Behind a pocket camera's front display we need a part that closes the battery frame at z=3.1, inside a 59.5x38 mm body (x right, y up from the centre seen from behind, z rearward). It takes 1.6 mm screws at (27.4,±14.9), (-8,16.2) and (-8,-14.6) into the frame, holds the main board at z=15.6 by screws at (-22.5,16.6) and (-19.5,-16.6), places a 29.2x26.2 display, its back at z=1.7, on (12.8,0), and lets a 14 mm lens through at (-16,7) and lamp guides, a cable and a heat leg through between x=-20.7 and x=-7.3, below the lens. At the left wall it backs an 8.94 wide USB socket with its mouth at (-29.5,-9.85,9.2), 7.35 long with a 10.4 wide foot, against 20 N, squeezes a 6 mm wide, 3 mm thick microphone seal at y=13, z=10.6 by 0.65, and clears a 1.9 barb at y=-4.35, z=4.45. At the body's walls it lets through the front cover's four snap hooks, 3.5 wide and 1 thick with 0.45 to bend inward, at (6.6,19), (29.75,-4.8), (-25,-19) and (-29.75,1.5), and the battery door's hinge lug at (-8.5,-19), which spans x=-11.3 to x=-7.15 and reaches up to y=-17.65. The heat leg's 1.6 mm screw enters the post at (-19.5,-16.6) from the front; 100,000 a year.

So many places held from one datum call for one moulding, in PC-ABS. It is a 0.9 mm plate with 1.1 mm walls standing on its back, drafted 0.5° so that the mould opens straight.

Four lugs on the front place the display with 0.1 mm of play per side and overlap its edge by 0.35. The lens hole is 15 mm. Two 3.7 mm posts rise to the board.

A box surrounds the USB socket. Its back wall is 15.25 long and stands 0.03 clear of the socket's back at the plate, which the draft opens to 0.08 at the plug's height. As a plain cantilever it sees 20 × 6.1/3.08 = 40 MPa, against a yield of about 55; ties to the post and the box's side wall help. The slot in front, 9.44 wide, is narrower than the socket's foot, so the wall also takes a plug's pull.

The microphone pocket leaves 2.35 mm for the 3 mm seal. A notch, drafted 3°, leaves the barb a little over 0.25 per side.

CAD program (CadQuery, mm):

```python
"""Inner plate. Closes the bay, and carries the front screen, the port well and the microphone."""

import cadquery as cq

HEIGHT = 41
CORNER = 3
WIDTH = 62.5
WALL = 1.5
FACE = 1.2
RIB = 1.1
DRAFT = 0.5
INNER_X, INNER_Y = WIDTH / 2 - WALL, HEIGHT / 2 - WALL
LENS_X, LENS_Y = -16, 7  # place across the front
HEAD_D = 14
FRAME_X = 12.8
FRONT_LCD = (29.2, 26.2, 1.5)
FOAM = (20, 20, 0.5)
FRONT_LAMPS = [(LENS_X + x, -12.6) for x in (-2.5, 2.5)]
PORT_Y = -9.85
PORT_Z = 8.4
PORT_SIZE = (13.8, 10)
USB_Z = 9.2
TETHER_AT = (5.5, -3.95)
TETHER_BARB = 1.9
USB_MOUTH = -29.5
USB_SHELL = (8.94, 3.26, 7.35)
MIC_Y = 13
MIC_Z = 10.6
MIC_D = 4
BOOT_W = 6
BOOT_T = 3
BOOT_SQUEEZE = 0.65
PLATE_Z = (2.2, 3.1)
FLOOR_Z = (13.6, 14.5)
BOARD_Z = 15.6
SCREW_L = 6
PILOT = 1.35
CLEAR = 1.9
BOSS_D = 3.7
RIGHT_POSTS, LEFT_POSTS = [(27.4, -14.9), (27.4, 14.9)], [(-22.5, 16.6), (-19.5, -16.6)]
PLATE_SCREWS = RIGHT_POSTS + [(-8, 16.2), (-8, -14.6)]
FLEX_SLOT_X, FLEX_SLOT_TOP = (-20.7, -18.7), -4.4  # the front screen's tail passes here
LEG_X = -7.7
LEG_Y = (-10.6, -0.6)
LENS_HOLE = HEAD_D + 1
FRONT_HOOKS = [(6.6, INNER_Y, 90), (INNER_X, -4.8, 0), (-25, -INNER_Y, 270), (-INNER_X, 1.5, 180)]
HOOK_W = 3.5
HOOK_T = 1
HINGE_X = -8.5
KNUCKLE = 1.5
HINGE_Y = KNUCKLE - HEIGHT / 2


def span(middle, size):
    return middle - size / 2, middle + size / 2


def prism(xs, ys, zs, r=0, taper=0):
    """A block, or pocket, between the given limits, with corner radius r.

    It narrows from zs[0] to zs[1] by the draft angle taper."""
    block = (
        cq.Workplane("XY", origin=(sum(xs) / 2, sum(ys) / 2, zs[0]))
        .rect(abs(xs[1] - xs[0]), abs(ys[1] - ys[0]))
        .extrude(zs[1] - zs[0], taper=taper)
    )
    return block.edges("|Z").fillet(r) if r else block


def posts(places, d, zs, taper=0):
    """Round posts, or holes."""
    return (
        cq.Workplane("XY", origin=(0, 0, zs[0]))
        .pushPoints(places)
        .circle(d / 2)
        .extrude(zs[1] - zs[0], taper=taper)
    )


def inset(by, zs):
    """The body's outline, set in all round."""
    return prism(span(0, WIDTH - 2 * by), span(0, HEIGHT - 2 * by), zs, CORNER - by)


def tether_notch():
    """Room in the port well for the tether's barb."""
    return prism(
        span(RIB / 2 - INNER_X, RIB + 1.6),
        span(PORT_Y + TETHER_AT[0], TETHER_BARB + 0.8),
        (PLATE_Z[0], PORT_Z + TETHER_AT[1] + 1.2),
        taper=3,
    )


front, back = PLATE_Z
edge, tower = -INNER_X + 0.15, -INNER_X + BOOT_T - BOOT_SQUEEZE
tall, (_, low) = (back, FLOOR_Z[1]), LEFT_POSTS[1]
stop, high = USB_MOUTH + USB_SHELL[2] + 0.03, PORT_Y + PORT_SIZE[0] / 2 + 1.6

plate = inset(WALL + 0.05, PLATE_Z)

# box round the USB socket, tied to the lower post: its back wall takes a plug's push, its cheeks the pull
plate = (
    plate.union(prism((edge, edge + RIB), (low - RIB / 2 - 0.2, high), tall, taper=DRAFT))
    .union(prism((stop, stop + RIB), (low, high), tall, taper=DRAFT))
    .union(prism((edge + RIB / 2, stop + RIB / 2), (high - RIB, high), tall, taper=DRAFT))
    .union(prism((edge + RIB / 2, LEFT_POSTS[1][0]), span(low, RIB), (back, MIC_Z), taper=DRAFT))
    .cut(prism((edge - 1, edge + RIB + 0.5), span(PORT_Y, USB_SHELL[0] + 0.5), (FLOOR_Z[1], USB_Z - USB_SHELL[1] / 2 - 0.2), taper=DRAFT))
    .cut(tether_notch())
)

# pocket for the microphone's boot, tied to the upper post
plate = (
    plate.union(prism((tower + RIB / 2, LEFT_POSTS[0][0]), span(MIC_Y + (BOOT_W + RIB) / 2, RIB + 0.1), tall, taper=DRAFT))
    .union(prism((edge, tower + RIB), span(MIC_Y, BOOT_W + 2 * RIB), tall, taper=DRAFT))
    .cut(prism((edge - 1, tower + 0.04), span(MIC_Y, BOOT_W + 0.1), (FLOOR_Z[1], MIC_Z - BOOT_W / 2), taper=DRAFT))
    .cut(prism((edge - 1, tower - 0.04), span(MIC_Y, BOOT_W - 1.2), (MIC_Z, back), taper=DRAFT))
    .cut(prism((tower - 1, tower + RIB + 1), span(MIC_Y, MIC_D - 1), (FLOOR_Z[1], MIC_Z - 1), taper=DRAFT))
    # stiffens the strip beside the lens
    .union(prism((tower + 0.1, tower + RIB + 0.2), (PORT_Y + PORT_SIZE[0] / 2 + 0.5, MIC_Y - BOOT_W / 2 - 0.3), (back, back + 2.5)))
)

plate = (
    plate.union(posts(LEFT_POSTS, BOSS_D, (back, BOARD_Z), DRAFT))
    .cut(posts(LEFT_POSTS, PILOT, (BOARD_Z, BOARD_Z - SCREW_L + 1), DRAFT))
    .cut(posts(LEFT_POSTS, PILOT, (front, front + SCREW_L + 0.5), DRAFT))
)

# four lugs place the front screen
lugs = (
    cq.Sketch()
    .rect(FRONT_LCD[0] + 2, 5)
    .rect(5, FRONT_LCD[1] + 2)
    .rect(FRONT_LCD[0] + 0.2, FRONT_LCD[1] + 0.2, mode="s")
)
plate = plate.union(
    cq.Workplane("XY", origin=(FRAME_X, 0, front)).placeSketch(lugs).extrude(-FOAM[2] - 0.35)
)

plate = plate.cut(posts([(LENS_X, LENS_Y)], LENS_HOLE, PLATE_Z)).cut(posts(PLATE_SCREWS, CLEAR, PLATE_Z))
for x, y, angle in FRONT_HOOKS:
    slot = prism(span(0, 2 * (HOOK_T + 0.6)), span(0, HOOK_W + 0.6), PLATE_Z, 0.4)
    plate = plate.cut(slot.rotate((0, 0, 0), (0, 0, 1), angle).translate((x, y, 0)))
plate = (
    plate.cut(prism(span(HINGE_X, 2 * (KNUCKLE + FACE + 0.5)), span(HINGE_Y, 2 * KNUCKLE + 0.2), PLATE_Z, 0.4))
    # the gated edge stands off the wall
    .cut(prism(span(0, WIDTH), span(INNER_Y, 1), PLATE_Z))
)

# hatch for the screen's tail, the light pipes and the heat bridge's foot
lamp_x, lamp_y = FRONT_LAMPS[1]
plate = (
    plate.cut(prism((FLEX_SLOT_X[0], lamp_x + 1.3), (lamp_y - 1.3, FLEX_SLOT_TOP), PLATE_Z, 1))
    .cut(prism((LENS_X - 1, LEG_X + 0.4), (LEG_Y[0] - 0.4, LENS_Y), PLATE_Z, 1))
)

result = plate
```
